As a toy robot's leg swings, this pin carries the motion into the pelvis, where it works a rocker and pulls a rod to the arm. All positions are millimetres from the robot's middle plane, along the pin.

- Rod eye: 2.7 mm bore, from 14.2 to 17.2, with 0.2 play wanted on each side. The rod goes on from the middle and must stay on.
- Rocker: two rounded prongs 4.5 apart, centred at 21, push with up to 57 N when a foot motor stalls.
- Inner leg shell: holds the pin from 31 to 35.6 in a 3.98 mm bore. The pin is put in from the outer side and must neither turn nor slip through.
- Outer leg shell: a 4.2 mm socket that starts at 52.
- The rod pulls with up to 15 N, when a child forces the arm.

Needed: 120,000 a year.

The rocker decides the thickness. Its 57 N acts 10 mm from the leg and the rod's 15 N about 15 mm from it, so the pin sees up to 800 N mm there. At 4 mm diameter that is 800 / 6.28 = 127 MPa, which headed low-carbon steel bears easily; a moulded plastic pin would not.

The blank is headed without cutting. Its inner end is extruded to 2.5 mm for the rod's eye, and the shoulder at 17.4 mm leaves the eye its play. A rolled groove, 2 mm in diameter, takes an E-ring on the other side. Next to the leg's boss a collar is upset, 5.6 mm across and 1 mm thick, so the pin stops there when pressed in from outside. A knurl just inboard of the collar grips the leg's bore. A smooth shank would be only 0.02 mm over the bore, which moulding tolerances can use up, so the pin could turn or work outward. The knurl is straight, runs from 32 to 35 mm and has 40 teeth, rolled up to 4.1 mm over their crests, so that they bite 0.06 mm into the bore all round. Their roots leave 3.9 mm, where 800 N mm makes 800 / 5.82 = 137 MPa, which the steel bears as well.

The plain end runs on to 57 mm and has 5 mm in the outer socket, so both halves of the leg hold it. Zinc keeps off rust.

CAD program (CadQuery, mm):

```python
"""Leg peg."""

import math
import cadquery as cq

LEAD_IN = 0.3
ROD_CLIP, ROD_PIN_D = (2, 5, 0.4, 1.6), 2.5              # E-ring JIS B 2805 2, whose shallow groove can be rolled: groove, outside, thickness, gap; and its shaft
LEG_X = 48
PEG_D = 4
PEG_OUTER_X = 57
PEG_BOSS_Z = 12.4
PEG_COLLAR = (5.6, 1)
PEG_KNURL = (32, 35, 4.1, 40)                            # straight, rolled where the inner leg grips the pin: from, to, diameter over its crests, teeth
ROD_X = 15.7
ROD_T = 3
ROD_PLAY, PIN_TIP = 0.2, 1                                                       # a rod's end play on each side; what a pin has beyond its clip


def stepped(steps, grooves=()):
    """The half section of a shaft along z, from steps (diameter, from, to), with chamfered ends and grooves (from, to, diameter)."""
    corners = [(d / 2, z) for d, *ends in steps for z in ends]
    for a, b, g in grooves:
        k = sum(z <= a for _, z in corners)
        corners[k:k] = [(corners[k][0], a), (g / 2, a), (g / 2, b), (corners[k][0], b)]
    (r0, z0), *middle, (r1, z1) = corners
    c0, c1 = max(LEAD_IN, r0 / 5), max(LEAD_IN, r1 / 5)
    return [(0, z0), (r0 - c0, z0), (r0, z0 + c0), *middle, (r1, z1 - c1), (r1 - c1, z1), (0, z1)]


def clip_groove(start, clip=ROD_CLIP):
    return start, start + clip[2] + 0.05, clip[0]


def rod_groove(x):
    """For the clip inside a rod's eye that lies at x from the middle plane."""
    return clip_groove(x - ROD_T / 2 - ROD_PLAY - ROD_CLIP[2] - 0.05)


def peg_section(*grooves):
    """Along z from the middle plane: the rod's journal, the shank for the rocker, the collar that stops on the leg's boss."""
    shoulder, collar, (d, t) = ROD_X + ROD_T / 2 + ROD_PLAY, LEG_X - PEG_BOSS_Z, PEG_COLLAR
    return stepped([(ROD_PIN_D, rod_groove(ROD_X)[0] - PIN_TIP, shoulder), (PEG_D, shoulder, collar), (d, collar, collar + t), (PEG_D, collar + t, PEG_OUTER_X)], grooves)


def knurl_section():
    """The knurl's outline where it starts: its roots sink as far under the shank as its crests rise over it."""
    start, _, crests, teeth = PEG_KNURL
    radii = crests / 2, PEG_D - crests / 2
    turns = [(radii[k % 2], math.pi * k / teeth) for k in range(2 * teeth)]
    return cq.Workplane("XY", origin=(0, 0, start)).polyline([(r * math.cos(a), r * math.sin(a)) for r, a in turns]).close()


knurl_from, knurl_to = PEG_KNURL[:2]
section = peg_section(rod_groove(ROD_X), (knurl_from, knurl_to, PEG_D - 0.4))      # the knurl fills the second groove

shaft = cq.Workplane("XZ").polyline(section).close().revolve(360, (0, 0, 0), (0, 1, 0))
knurl = knurl_section().extrude(knurl_to - knurl_from)

result = shaft.union(knurl)
```
